This left thigh joins a toy robot's hip to its knee. From the hip ball's centre, the 6 mm acetal ball stands on a stem that tapers from 3.8 to 4.9 mm toward the pelvis, whose side is 6.1 mm inward. The thigh must swing about 95 degrees forward and back and 78 outward, twist 24 toe out and 14 toe in, hold a leg that asks 8 N mm when raised, and pop off unbroken when forced. The knee's axis runs sideways, 3 mm behind and 17.5 below. There the 6 mm thick shin, from 1.2 inward to 4.8 outward, turns on a steel pin, 2.5 x 10 mm with a 2.7 mm knurl over its last 2 mm, and presses sideways on the thigh with about 10 N each way. The shin's front needs a stop 3.6 mm ahead of the axis, when straight and at 60 degrees. Output is 100,000 a year.

The hip decides this piece. A spring jaw moulded in the thigh rises behind the ball and presses it into a vee in front. The jaw is about 10 mm long from its round foot to the ball, and thickens from 2.5 mm toward that foot to spread the stress. The ball holds it open 0.25 mm, for an estimated 16 N. That brakes the leg with about 22 N mm forward and 13 outward, against 8. The socket is open to the inner side and the top, so the stem can swing and a forced ball can leave.

The knee is a fork with 6.4 mm between its walls, 0.2 mm clear of the shin on each side. Its floor lies 3.6 mm ahead of the axis and stops the shin both ways. The pin's hole is 2.5 mm, blind at the inner wall, so the knurl bites at the outer end.

Moulded ABS suits jaw and fork alike; slides form the socket and the pin's hole. Plates, pads and louvres on the front leave with the cavity.

The model, in CadQuery:

```python
"""Left thigh."""

import math
import cadquery as cq


def rect(across, up):
    """The outline between two values of each coordinate."""
    return [(across[0], up[0]), (across[1], up[0]), (across[1], up[1]), (across[0], up[1])]


DRAFT = 1
SLIGHT = 0.6
GAP, PLAY = 0.2, 0.1  # beside running faces; small allowances in the socket
CLEAR = 60  # a cut that goes right through
HIP_BALL = (6, 3.6, 0.25, 0.35)
HIP_STEM_D = (3.8, 4.9)
KNEE_PIN = (2.5, 10)
HIP_X, HIP_Z = 10.3, 111
KNEE_Y, KNEE_Z = 3, 93.5
SHIN_IN, SHIN_OUT = 9.1, 15.1  # faces of the shin; like HIP_X and CROTCH, from the robot's centre line
THIGH_BACK = 6.3
THIGH_BLOCKS = {  # outline, y of the front and of the back
    "hip": ([(-3.8, 4), (-3.2, 4.6), (4.3, 4.3), (6.3, 1.5), (6.5, -7), (-3.8, -7.3)], -4.4, THIGH_BACK),
    "middle": ([(-2.2, -6.5), (6.1, -6.5), (6.4, -16.8), (-2.4, -16.8), (-2.8, -10.5)], -4.4, THIGH_BACK),
    "upper side plate": ([(6, -0.4), (7.4, -1.6), (7.5, -8.6), (6, -9.8)], -2.6, 2.6),
    "lower side plate": ([(6, -9.9), (7.3, -11), (7, -16.8), (6, -16.8)], -2.2, 2.6),
    "inner plate": ([(-2, -7), (-3.4, -7), (-3.8, -11), (-2.9, -16.2), (-2, -16.2)], -0.8, THIGH_BACK),
    "knee": ([(-2.4, -14.9), (6, -14.9), (7.7, -16.6), (7.9, -21.4), (-4.2, -21.5), (-4.2, -16.4)], -7.6, THIGH_BACK),
    "cheek of the pin": ([(6, -14.9), (7.4, -15.2), (7.6, -17), (6, -17)], -2, THIGH_BACK),
    "knee tab": ([(7, -16.9), (10.8, -18), (10.8, -21.3), (7, -21.4)], -7.2, 1.2),
}
HIP_CORNERS = [[(-4.6, 2.2), (-3, 4.8), (-4.6, 4.8)], [(2.4, 4.8), (4.2, 3), (4.6, 0), (4.7, -3), (5.8, -8.5), (6.5, -11), (6.5, 4.8)]]
THIGH_RELIEF = {
    "hip plate": (rect((-3.6, 6.2), (-6.4, 0.8)), -4.3, -5.4, 15),
    "ledge": (rect((-3.6, 6.3), (-7, -5.7)), -4.3, -6, 8),
    "tendon": ([(0, -7.1), (3.2, -7.1), (5.4, -15.2), (-1.1, -15.2)], -4.3, -6.4, 25),
    "outer edge": (rect((5.2, 6), (-15.2, -7.2)), -4.3, -5, 10),
    "knee cap": ([(-1.8, -15.2), (4.6, -15.2), (6.6, -17.7), (-3.4, -17.7)], -7.5, -8.6, 35),
    "inner knee pad": (rect((-4, -1.3), (-21.3, -18)), -7.5, -8.6, 28),
    "middle knee pad": (rect((-1.1, 4.5), (-21.3, -17.9)), -7.5, -9.4, 25),
    "outer knee pad": (rect((4.7, 7.6), (-21.2, -17.9)), -7.5, -8.6, 28),
}
THIGH_LOUVRES = (rect((0.2, 4.7), (-0.9, -0.2)), 4, 1.35, -4.7)  # outline, count, pitch, floor
THIGH_SLOT = (rect((-1.8, -0.5), (-5.2, -0.3)), -4.3)
KNEE_GROOVE = (rect((-4.4, 7.8), (-20.1, -19.7)), -8.3)
HIP_FRONT, HIP_FOOT = -2.4, (0.1, -10.2)  # y of the room's front; y and z of the round foot of the gap before the jaw
HIP_SHELF = [(HIP_FRONT, -3.15), (1.1, -3.15), (1.1, -4.6), (-2.6, -4.6), (-2.6, -6.2), (HIP_FOOT[0], -6.2)]
HIP_WALL, HIP_ROOF = 3.7, (1.2, 3.2)  # x of the room's end; x of the edge of its cover, and z under it
HIP_VEE = 33  # the ball lies in a vee in front, whose flanks lean by this angle
HIP_MOUTH = [(-1.7, 2.1), (-2.9, 3.4), (-9, 3.6), (-9, -3.2), (-3.8, -3), (-1.6, HIP_FRONT)]
HIP_JAW = [(-6, -8), (3.6, -8), (3.6, -4), (2.7, 1.6), (1.5, 2.9), (-1.6, 2.9), (-3.1, 1.2), (-3.4, -7.5), (-6, -7.5)]
HIP_SLOT = [(-9, -7.4), (3.6, -7.4), (3.6, -11, 0.45), (4.6, -11, 0.45), (4.6, -4), (3.6, 1.6), (3.6, 9), (-9, 9)]  # frees the jaw from the outer wall
KNEE_POCKET, KNEE_FLOOR = -12.4, -0.6  # z of its top, and y of its floor, which stops the shin both ways
KNEE_CORES = [(rect((-1.2, 4.8), (-19.8, -17.4)), -5.8), (rect((0, 3.6), (-14, -12.6)), -4.4)]
KNEE_PIN_END = -2.9  # x; the pin goes in behind the knee's tab and ends inside the inner wall
CROTCH = 4.2
HIP_TWIST = (-14, 24)


def outline(sheet, corners, inset=0):
    """A closed wire through corners, (x, y) or (x, y, radius), with every side moved inwards by inset."""
    points = [cq.Vector(*corner[:2]) for corner in corners]
    following = points[1:] + points[:1]
    sense = math.copysign(1, sum(a.cross(b).z for a, b in zip(points, following)))
    for k, corner in enumerate(corners):
        u = (points[k] - points[k - 1]).normalized()
        v = (following[k] - points[k]).normalized()
        point = points[k] + (v - u) * (sense * inset / u.cross(v).z)
        if len(corner) == 3:
            radius, half = corner[2] - inset, u.getAngle(v) / 2
            first = point - u * (radius * math.tan(half))
            middle = point + (v - u).normalized() * (radius / math.cos(half) - radius)
            last = point + v * (radius * math.tan(half))
            sheet = sheet.lineTo(first.x, first.y).threePointArc((middle.x, middle.y), (last.x, last.y))
        elif k:
            sheet = sheet.lineTo(point.x, point.y)
        else:
            sheet = sheet.moveTo(point.x, point.y)
    return sheet.close().val()


def span(width, middle=0):
    return middle - width / 2, middle + width / 2


def prism(axis, corners, start, end, slope=DRAFT):
    """An outline across an axis, drawn out from start to end and narrowing by slope on the way."""
    plane, (x, y, z) = {"x": ("YZ", (1, 0, 0)), "y": ("XZ", (0, 1, 0)), "z": ("XY", (0, 0, 1))}[axis]
    inset = abs(end - start) * math.tan(math.radians(slope))
    wires = [
        outline(cq.Workplane(plane, origin=(x * level, y * level, z * level)), corners, distance)
        for level, distance in ((start, 0), (end, inset))
    ]
    return cq.Workplane(obj=cq.Solid.makeLoft(wires, True))


def slab(axis, corners, parting, first, last, slope=DRAFT):
    """A pad with draft both ways from the mould's parting."""
    return prism(axis, corners, parting, first, slope).union(prism(axis, corners, parting, last, slope))


def seat_face(joint):
    """How far from a ball's centre the face lies in whose hole it sits."""
    diameter, seat, *_ = joint
    return math.sqrt(diameter ** 2 - seat ** 2) / 2


def jaw_face(joint):
    """The same for the spring jaw, drawn free."""
    return seat_face(joint) - joint[2]


def ball_throat(joint, depth, mouth):
    """The groove along x by which a ball snaps into the seat behind it; the ball stands depth into it."""
    r, length = joint[0] / 2, abs(mouth)
    wide = r + length * math.tan(math.radians(SLIGHT))
    groove = cq.Solid.makeCone(r, wide, length, cq.Vector(0, -depth, 0), cq.Vector(math.copysign(1, mouth), 0, 0))
    behind = cq.Workplane("XY").box(CLEAR, CLEAR, CLEAR, centered=(True, False, True))
    return cq.Workplane(obj=groove).intersect(behind)


def hip_room():
    """The room of the hip ball and its stem, with a vee in front that takes the jaw's push, the gap at the jaw's foot, and a notch for the twisted stem."""
    top, inside, face, r = HIP_CORNERS[0][1][1] + 1, HIP_MOUTH[2][0], jaw_face(HIP_BALL), HIP_BALL[0] / 2
    (gap, foot), (edge, cover), lean = HIP_FOOT, HIP_ROOF, math.radians(HIP_VEE)
    vee = [(y, (r + y * math.cos(lean)) / math.sin(lean)) for y in (-r - PLAY, HIP_FRONT)]
    rounding = (face - gap) / 2 - PLAY / 2
    shape = [(HIP_FRONT, cover), *vee[::-1], *((y, -z) for y, z in vee), *HIP_SHELF, (gap, foot, rounding), (face, foot, rounding), (face, cover)]
    twist = math.radians(180 - HIP_TWIST[1])
    along = cq.Vector(math.cos(twist), math.sin(twist), 0)
    stem = cq.Solid.makeCone(
        HIP_STEM_D[0] / 2 - PLAY, HIP_STEM_D[1] / 2, HIP_X - CROTCH - r / 2, cq.Vector(0, -GAP, 0) + along * (r / 2), along
    )
    return (
        prism("x", shape, 0, HIP_WALL, SLIGHT)
        .union(prism("x", shape, 0, inside, -SLIGHT))
        .union(prism("x", rect((HIP_FRONT, face + 1), (cover - PLAY, top)), edge, inside, -SLIGHT))
        .union(prism("z", HIP_MOUTH, HIP_SHELF[0][1] + PLAY, top, 0))
        .union(ball_throat(HIP_BALL, sum(HIP_BALL[2:]), inside))
        .union(cq.Workplane(obj=stem))
    )


def knee_pin_hole():
    return (
        cq.Workplane("YZ", origin=(KNEE_PIN_END, 0, 0))
        .moveTo(KNEE_Y, KNEE_Z - HIP_Z)
        .circle(KNEE_PIN[0] / 2)
        .extrude(CLEAR)
    )


def make_left_thigh():
    """The hip ball snaps in from the inner side, and a steel pin holds the shin. The hip ball is the origin."""
    fork, start = (SHIN_IN - GAP - HIP_X, SHIN_OUT + GAP - HIP_X), jaw_face(HIP_BALL) - 1
    thigh = cq.Workplane("XY")
    for corners, front, back in THIGH_BLOCKS.values():
        thigh = thigh.union(slab("y", corners, 0, front, back))
    for corner in HIP_CORNERS:
        thigh = thigh.cut(prism("x", corner, *span(CLEAR), 0))
    for relief in THIGH_RELIEF.values():
        thigh = thigh.union(prism("y", *relief))
    louvre, count, pitch, floor = THIGH_LOUVRES
    face = THIGH_RELIEF["hip plate"][2]
    for k in range(count):
        thigh = thigh.cut(prism("y", louvre, face, floor, 10).translate((0, 0, -k * pitch)))
    thigh = thigh.cut(prism("y", THIGH_SLOT[0], face, THIGH_SLOT[1], 3))
    thigh = thigh.cut(prism("y", KNEE_GROOVE[0], THIGH_RELIEF["middle knee pad"][2], KNEE_GROOVE[1], 0))
    # The hip socket, and the slot that frees its jaw
    thigh = thigh.cut(hip_room())
    thigh = thigh.cut(cq.Workplane("XZ").circle(HIP_BALL[1] / 2).extrude(-THIGH_BACK))
    jaw = prism("y", HIP_JAW, start, THIGH_BACK + 1, SLIGHT)
    thigh = thigh.cut(prism("y", HIP_SLOT, start, THIGH_BACK + 1, -SLIGHT).cut(jaw))
    # The knee: room for the shin, whose front and whose toe meet the floor
    thigh = thigh.cut(prism("y", rect(fork, (-CLEAR, KNEE_POCKET)), KNEE_FLOOR, THIGH_BACK, -SLIGHT))
    for corners, floor in KNEE_CORES:
        thigh = thigh.cut(prism("y", corners, KNEE_FLOOR, floor))
    return thigh.cut(knee_pin_hole())


result = make_left_thigh()
```
